This wheel passes the travel drive's torque to a rubber track: 8,600 N m at stall, both ways, through mud and stones. 600 a year.

The track has a pitch of 72.5, and 21 pitches make one turn, so its cords run at radius 242.3. Its inner face lies 15 inside the cords. Between the steel cores are pockets 37 wide across the track, 48 long at the mouth and 26 at the floor, which lies 8 outside the cords. Guide lugs stand either side, 38 apart.

The drive's hub has a 265 pilot and a flange 330 across, whose face lies 2 inboard of the track's centre. Its twelve M14 threads lie on a 300 circle, and the bolts are 35 long with 22 of flange to screw into. The hub goes on outboard through the wheel. Worn wheels are changed in the field.

At 600 a year a forging die does not pay, and cutting teeth from plate wastes most of the plate. So it is sand cast in 42CrMo4, with 2 degrees of draft, and hardened to 45 HRC against grit. Only the faces, bore and holes are machined.

The wheel is 34 wide, which leaves 2 to each row of lugs. Teeth rise from radius 228, where the track's inner face rests, to 249, just short of the pocket floor. They taper from 40 to 19 to enter and leave freely.

If one tooth takes everything, 8,600 / 0.2423 = 35.5 kN at its tip, 21 above the root, gives about 85 MPa.

Inside the full-width rim the web is faced to 17 where it is bolted, so the 35 bolts still reach 18 into the flange. The bore is 265.2 on the 265 pilot, with a lead-in for fitting outdoors. Six 7 mm holes hold the casting on the mill.

The model, in CadQuery:

```python
"""Sprocket. Travel drive face: pilot 265, twelve M14 on a circle of 300."""

import math
import cadquery as cq

BELT_PITCH = 72.5
INNER_H = -15
BELT_PRESS = 0.7  # how far the rubber gives on each wheel
M14_CLEAR = 15.5
CAST_STOCK, CAST_DRAFT, LEAD_IN = 2.5, 2, 1
CLAMP_HOLE_D = 7
CLAMP_HOLES = 6
SPROCKET_CLAMP_R = 180
TEETH, SPROCKET_U, TOOTH_TIP_R, TOOTH_ROOT_W, TOOTH_TIP_W, TOOTH_FILLET = 21, 17, 249, 40, 19, 6
PITCH_R = TEETH * BELT_PITCH / (2 * math.pi)
TOOTH_ROOT_R = PITCH_R + INNER_H + BELT_PRESS
SPROCKET_RIM_R, SPROCKET_FACE_R, SPROCKET_FACES = 198, 172, (-2, 15)
SPROCKET_BORE = 265.2
SPROCKET_PCD = 300
DRIVE_BOLTS = 12


def polar(r, degrees):
    return r * math.cos(math.radians(degrees)), r * math.sin(math.radians(degrees))


def sprocket_teeth(inset, z):
    """The toothed outline, inset for draft; a tooth points along -X."""
    step, root = 360 / TEETH, TOOTH_ROOT_R - inset
    flanks = ((TOOTH_ROOT_R, -TOOTH_ROOT_W), (TOOTH_TIP_R, -TOOTH_TIP_W), (TOOTH_TIP_R, TOOTH_TIP_W), (TOOTH_ROOT_R, TOOTH_ROOT_W))
    corners = [polar(r - inset, 180 + math.degrees((w - math.copysign(inset, w)) / 2 / r)) for r, w in flanks]
    points = [polar(root, 180 - step / 2), *corners, polar(root, 180 + step / 2)]
    tooth = cq.Wire.makePolygon([cq.Vector(x, y, z) for x, y in points]).fillet(TOOTH_FILLET)
    return cq.Wire.assembleEdges(
        [edge.rotate(cq.Vector(0, 0, 0), cq.Vector(0, 0, 1), k * step) for k in range(TEETH) for edge in tooth.Edges()]
    )


def sprocket_casting():
    """The sprocket as it leaves the sand, flat side up."""
    slope, web = math.tan(math.radians(CAST_DRAFT)), SPROCKET_FACES[0] - CAST_STOCK
    bore = SPROCKET_BORE / 2 - CAST_STOCK - 1
    hollow = [(0, SPROCKET_U), (bore, SPROCKET_U), (bore + slope * (SPROCKET_U - web), web), (SPROCKET_RIM_R - 8, web), (SPROCKET_RIM_R, -SPROCKET_U), (0, -SPROCKET_U)]
    core = (
        cq.Workplane("XZ")
        .polyline(hollow)
        .close()
        .revolve(360, (0, 0), (0, 1))
        .edges(cq.selectors.RadiusNthSelector(-2))  # the web's outer corner
        .fillet(TOOTH_FILLET)
    )
    teeth = cq.Solid.makeLoft(
        [sprocket_teeth(0, SPROCKET_U), sprocket_teeth(2 * SPROCKET_U * slope, -SPROCKET_U)], True
    )
    return cq.Workplane(obj=teeth).cut(core)


sprocket = sprocket_casting()
for face, way in zip(SPROCKET_FACES, (-1, 1)):
    sprocket = sprocket.cut(
        cq.Workplane("XY", origin=(0, 0, face)).circle(SPROCKET_FACE_R).extrude(way * 2 * SPROCKET_U - face)
    )

lead_r = SPROCKET_BORE / 2 + LEAD_IN
sprocket = (
    sprocket.copyWorkplane(cq.Workplane("XY", origin=(0, 0, SPROCKET_U)))
    .pushPoints([(0, 0)])
    .hole(SPROCKET_BORE)
    .edges(
        cq.selectors.BoxSelector(
            (-lead_r, -lead_r, SPROCKET_FACES[0] - 1),
            (lead_r, lead_r, SPROCKET_FACES[0] + 1),
            boundingbox=True,
        )
    )
    .chamfer(LEAD_IN)
    .polarArray(SPROCKET_PCD / 2, 0, 360, DRIVE_BOLTS)
    .hole(M14_CLEAR)
    .polarArray(SPROCKET_CLAMP_R, 0, 360, CLAMP_HOLES)
    .hole(CLAMP_HOLE_D)
)

result = sprocket
```
